The screw drive of a hand-operated vacuum valve needs a housing on top of the valve's lid. It holds the spindle's bearings, guides the nut and lets the user see the nut's position. Heights are from the lid, on the spindle's axis.

- Lid: M5 threads at ±25, ±25 mm. A 51.95 mm pilot, 4 mm high, centres the housing. Other screw heads begin 48 mm to left and right.
- Bearings: two 7002 (15 x 32 x 9 mm), from 98 to 116 mm.
- Bearing cover: 51.85 mm across, from 116 to 126 mm, with four M4 screws on a 40 mm circle, reaching down to 106 mm.
- Nut: 51.8 mm across, moving between 39 and 95.2 mm.
- Key on the nut: bright steel, 9.95 mm wide and 15 mm long, its outer face 30 mm from the axis. Its centre moves from 58 to 91 mm.
- Loads: 4 kN thrust either way and 5 N·m on the key.
- In air, up to 130 °C. 800 a year.

Nothing here touches the vacuum, so the housing can be light: 6061, anodised black, which gives the key a hard surface to rub on and a dark ground to show against. It is turned from square bar, and the bar's corners become the 62 mm foot for the four M5 screws.

The 52 mm bore fits over the pilot and guides the nut. With an outside of 60 mm the wall is 4 mm, and the key ends level with it at the slot's middle. The slot is 10 mm wide and 50 mm long. The key uses 15 + 33 = 48 mm of that, so it never strikes an end.

Above 96 mm the bore narrows to carry the bearings. They stand on a 2 mm web with a 28 mm opening. When the spindle pulls down, the web is sheared by 4,000/(π × 32 × 2) = 20 MPa. Upward thrust goes to the cover, 1 kN per screw, so its M4 threads are set in the solid ring round the bearings, in holes 13 mm deep.

The model, in OpenSCAD:

```openscad
// Housing.

$fn = 96;
eps = 0.01;

CAP_SEAT = [5.5, 9.5, 5];  // ISO 4762, M5: hole, counterbore, its depth
BEARING = [15, 32, 9];
FOOT = 62;
FOOT_H = 19;
FOOT_R = 2;
FOOT_PITCH = 50;
HOUSING_D = 60;
HOUSING_H = 126;
SLOT_L = 50;
SLOT_W = 10;
SLOT_UP = 74.5;
SLOT_DEEP = 7;
HOUSING_BORE = 52;
WEB_T = 2;
ABUTMENT_D = 28;
COVER_T = 10;
COVER_CIRCLE = 40;
COVER_TAP = 4;
COVER_TAP_DEEP = 13;
SEAT_TOP = HOUSING_H - COVER_T;
SEAT_BOTTOM = SEAT_TOP - 2 * BEARING[2];
BORE_CHAMFER = 1;
EDGE_CHAMFER = 0.5;

// The section that is revolved about z
module housing_section() {
    polygon([
        [HOUSING_BORE / 2, BORE_CHAMFER],
        [HOUSING_BORE / 2 + BORE_CHAMFER, 0],
        [HOUSING_D / 2, 0],
        [HOUSING_D / 2, HOUSING_H - EDGE_CHAMFER],
        [HOUSING_D / 2 - EDGE_CHAMFER, HOUSING_H],
        [HOUSING_BORE / 2, HOUSING_H],
        [HOUSING_BORE / 2, SEAT_TOP],
        // bearing seat
        [BEARING[1] / 2 + EDGE_CHAMFER, SEAT_TOP],
        [BEARING[1] / 2, SEAT_TOP - EDGE_CHAMFER],
        [BEARING[1] / 2, SEAT_BOTTOM],
        [ABUTMENT_D / 2, SEAT_BOTTOM],
        [ABUTMENT_D / 2, SEAT_BOTTOM - WEB_T],
        [HOUSING_BORE / 2, SEAT_BOTTOM - WEB_T]
    ]);
}

module foot() {
    linear_extrude(FOOT_H)
        difference() {
            offset(r = FOOT_R) offset(delta = -FOOT_R)
                square(FOOT, center = true);
            circle(d = (HOUSING_D + HOUSING_BORE) / 2);  // ends inside the housing wall
        }
}

// Screw hole and counterbore, down from the top of the foot
module cap_seat() {
    translate([0, 0, -eps])
        cylinder(d = CAP_SEAT[0], h = FOOT_H + 2 * eps);
    translate([0, 0, FOOT_H - CAP_SEAT[2]])
        cylinder(d = CAP_SEAT[1], h = CAP_SEAT[2] + eps);
}

module pointer_slot() {
    translate([HOUSING_D / 2 - SLOT_DEEP, 0, SLOT_UP])
        rotate([90, 0, 90])
            linear_extrude(SLOT_DEEP + eps)
                hull()
                    for (y = [-1, 1])
                        translate([0, y * (SLOT_L - SLOT_W) / 2])
                            circle(d = SLOT_W);
}

difference() {
    union() {
        rotate_extrude() housing_section();
        foot();
    }

    for (x = [-1, 1], y = [-1, 1])
        translate([x * FOOT_PITCH / 2, y * FOOT_PITCH / 2, 0])
            cap_seat();

    for (angle = [45 : 90 : 315])
        rotate([0, 0, angle])
            translate([COVER_CIRCLE / 2, 0, SEAT_TOP - COVER_TAP_DEEP])
                cylinder(d = COVER_TAP, h = COVER_TAP_DEEP + eps);

    pointer_slot();
}
```
